- One sheet of a servo motor's stator stack, 60 mm long. It guides the magnets' flux through twelve coils, one on each tooth.
- Rotor: eight poles, 102.8 mm over its wrap, running gap 0.6 mm. About 0.9 T in the gap.
- Frame: aluminium, bore 160 mm H7. It is shrunk on and must still grip at 120 °C.
- A 6 mm pin comes in from the frame; its inner end is 77 mm from the axis, and it keeps the stack clocked.
- Each coil side needs 107 mm², plus a 0.25 mm liner. Wire of 0.75 mm is wound in through the slot's mouth.
- Frequency: 100 Hz rated, 200 Hz at most.
- 1,040,000 a year, and the motor's cost is tight.

More than a million sheets a year call for a progressive die. I choose 0.5 mm M400-50A: thinner sheet would lose less, but 0.35 mm needs over 40% more strokes, and the frequency is only 100 Hz rated.

The bore is 104 mm, which gives each tooth a 27.2 mm share of the gap. At 0.9 T, a tooth 15 mm wide carries 0.9 x 27.2 / 15 = 1.6 T, close to what the steel takes. The yoke carries up to half a pole's flux and is 7.7 mm at its thinnest. It runs close to saturation there, which is the price of the slot's area.

The slot runs from 54 to 70 mm from the axis, with a 4 mm mouth for the wire.

Outside it measures 160.25 mm. At the top of H7 that leaves 0.21 mm of grip, which lasts to about 135 °C. The pin's notch is 6.2 mm wide and sits over a tooth, where the iron is deepest.

The part in CadQuery (millimetres):

```python
"""Stator lamination."""

import math
import cadquery as cq

FRAME_HALF = 89
REAR_BORE = 160
LAMINATION_T = 0.5
SHRINK = 0.25  # 0.21 at the top of H7, which grips up to 135 C; the frame goes on at 150 C
STATOR_D, STATOR_BORE, TEETH = REAR_BORE + SHRINK, 104, 12
STACK_PIN_D = 6
STACK_PIN_L = 12
NOTCH_PLAY = 0.2
TOOTH_W, SHOE_BACK, SLOT_FLOOR, SLOT_MOUTH = 15, 54, 70, 4

HALF_PITCH = math.radians(180 / TEETH)


def slot_corner(x):
    """Where the slot's floor at x meets that of the next tooth."""
    return x, x * math.tan(HALF_PITCH)


def shoe_tip(x):
    """Where the shoe's back at x meets the slot's mouth."""
    return x, (x * math.sin(HALF_PITCH) - SLOT_MOUTH / 2) / math.cos(HALF_PITCH)


def across_slot(points):
    """Points beside the tooth on +x, mirrored onto the next tooth and in reverse order."""
    c, s = math.cos(2 * HALF_PITCH), math.sin(2 * HALF_PITCH)
    return [(x * c + y * s, x * s - y * c) for x, y in points[::-1]]


def stator_slot(recess=0):
    """The slot that follows the tooth on +x, run on into the bore."""
    back, side, floor = SHOE_BACK - recess, TOOTH_W / 2 - recess, SLOT_FLOOR + recess
    half = [shoe_tip(back - 6), shoe_tip(back), (back, side), (floor, side)]
    points = [*half, slot_corner(floor), *across_slot(half)]
    return cq.Workplane("XY").polyline(points).close().extrude(LAMINATION_T)


def stator_notch():
    side, floor = (STACK_PIN_D + NOTCH_PLAY) / 2, FRAME_HALF - STACK_PIN_L - NOTCH_PLAY
    return (
        cq.Workplane("XY")
        .polyline([(-side, floor), (side, floor), (side, STATOR_D / 2 + 1), (-side, STATOR_D / 2 + 1)])
        .close()
        .extrude(LAMINATION_T)
        .edges("|Z and <Y")
        .fillet(0.5)
    )


recess = 0

lamination = cq.Workplane("XY").circle(STATOR_D / 2).circle(STATOR_BORE / 2).extrude(LAMINATION_T)

slot = stator_slot(recess)
for i in range(TEETH):
    lamination = lamination.cut(slot.rotate((0, 0, 0), (0, 0, 1), i * 360 / TEETH))

lamination = lamination.cut(stator_notch())

result = lamination
```
